- One of two flat cheeks that carry a tilting camera between the frame plates of a small quadcopter.
- Datum: the camera's pivot axis; y toward the tail, z up.
- Lower frame plate: upper face at z = −14.1, 3 thick. Upper frame plate: underside at z = 10.9, 2 thick.
- Both have slots 1.9 wide and 5.3 long overall, with corners of 0.55 radius, centred at y = −0.9 and 10.5.
- Camera: 19 wide, M2 thread 3.5 deep on the pivot axis. An M2 × 4 screw clamps this part against it and is loosened to set the tilt.
- A 3.5 mm round post stands in front, its axis at y = −6.5.
- The neighbouring propeller guard leaves 2.6 mm beyond the camera's side.
- Load: up to 60 N pressing the frame plates together.
- Needed: 6,000 a year.

A flat part with tabs can be routed from sheet and needs no bracket or extra screws. Glass-epoxy 1.5 mm thick leaves 1.1 mm to the guard. It also leaves 2.5 mm of the M2 × 4 screw in the camera's thread.

The body is 25 mm high, so its edges carry the 60 N between the frame plates. The tabs are 4 mm long, with 0.4 mm of play across, which takes up the scatter of sheets and camera. Lengthwise a centred tab has 1.05 mm of play before it meets the slot's rounded corners. Their tips have 0.4 mm lead-ins. The lower tabs reach down 2.8 mm and stay inside the 3 mm plate.

Round reliefs of 0.55 mm radius at the tab roots let the shoulders seat. The front edge stops 0.65 mm short of the post, or 0.13 mm with the tabs hard forward. The rear edge is hollowed by 3 mm, and there are three small slots, two of them open at the front edge.

CAD program (OpenSCAD, mm):

```openscad
// Side plate. Flat: x runs toward the tail, y up from the lower frame plate's upper face; the camera's pivot is at (-40.5, 14.1).

$fn = 96;

SIDES = [-1, 1];
M2_CLEAR = 2.2;
BOTTOM_T = 3;
TOP_T = 2;
SIDE_T = 1.5;
STANDOFF_L = 25;
PAD_T = 3;  // a pad under the lower frame plate; it cancels out of this part's sizes
DECK = PAD_T + BOTTOM_T;
TAB_L = 4;
TAB_YS = [-30, -41.4];
TAB_LEAD = 0.4;
RELIEF_R = 0.55;
SIDE_FRONT = -44.6;
SIDE_REAR = -26.5;
PIVOT_Y = -40.5;
PIVOT_Z = DECK + 14.1;

pivot = [PIVOT_Y, PIVOT_Z - DECK];

// The hollow in the rear edge: an arc between two heights, 3 deep
HOLLOW_LOW = 2.5;
HOLLOW_HIGH = STANDOFF_L - 5;
HOLLOW_DEPTH = 3;
HOLLOW_R = (pow((HOLLOW_HIGH - HOLLOW_LOW) / 2, 2) + pow(HOLLOW_DEPTH, 2)) / (2 * HOLLOW_DEPTH);

// A tab that stands up from y = 0, with its root sunk into the plate
module tab(height, root = 0.2) {
    polygon([
        [-TAB_L / 2, -root],
        [TAB_L / 2, -root],
        [TAB_L / 2, height - TAB_LEAD],
        [TAB_L / 2 - TAB_LEAD, height],
        [-TAB_L / 2 + TAB_LEAD, height],
        [-TAB_L / 2, height - TAB_LEAD]
    ]);
}

module slot(separation, width) {
    hull()
        for (side = SIDES)
            translate([side * separation / 2, 0])
                circle(d = width);
}

module blank() {
    difference() {
        translate([SIDE_FRONT, 0])
            square([SIDE_REAR - SIDE_FRONT, STANDOFF_L]);
        translate([SIDE_REAR - HOLLOW_DEPTH + HOLLOW_R, (HOLLOW_LOW + HOLLOW_HIGH) / 2])
            circle(HOLLOW_R, $fn = 360);
    }
    for (y = TAB_YS) {
        translate([y, 0])
            mirror([0, 1])
                tab(BOTTOM_T - 0.2);
        translate([y, STANDOFF_L])
            tab(TOP_T);
    }
}

module reliefs() {
    for (y = TAB_YS, side = SIDES, z = [0, STANDOFF_L])
        translate([y + side * (TAB_L / 2 + RELIEF_R), z])
            circle(RELIEF_R);

    // The front ones run out through the front edge
    for (z = [0, STANDOFF_L])
        translate([TAB_YS[1] - TAB_L / 2 - RELIEF_R - (2 * RELIEF_R + 0.4), z - RELIEF_R])
            square([2 * RELIEF_R + 0.4, 2 * RELIEF_R]);
}

module camera_holes() {
    translate(pivot) {
        circle(d = M2_CLEAR);
        translate([5.4, 4.6])
            rotate(-45)
                slot(2.6, 2.2);
        for (side = SIDES)
            translate([SIDE_FRONT - PIVOT_Y, side * 5.5])
                rotate(-side * 25)
                    slot(1.6, 1.2);
    }
}

linear_extrude(SIDE_T)
    difference() {
        blank();
        reliefs();
        camera_holes();
    }
```
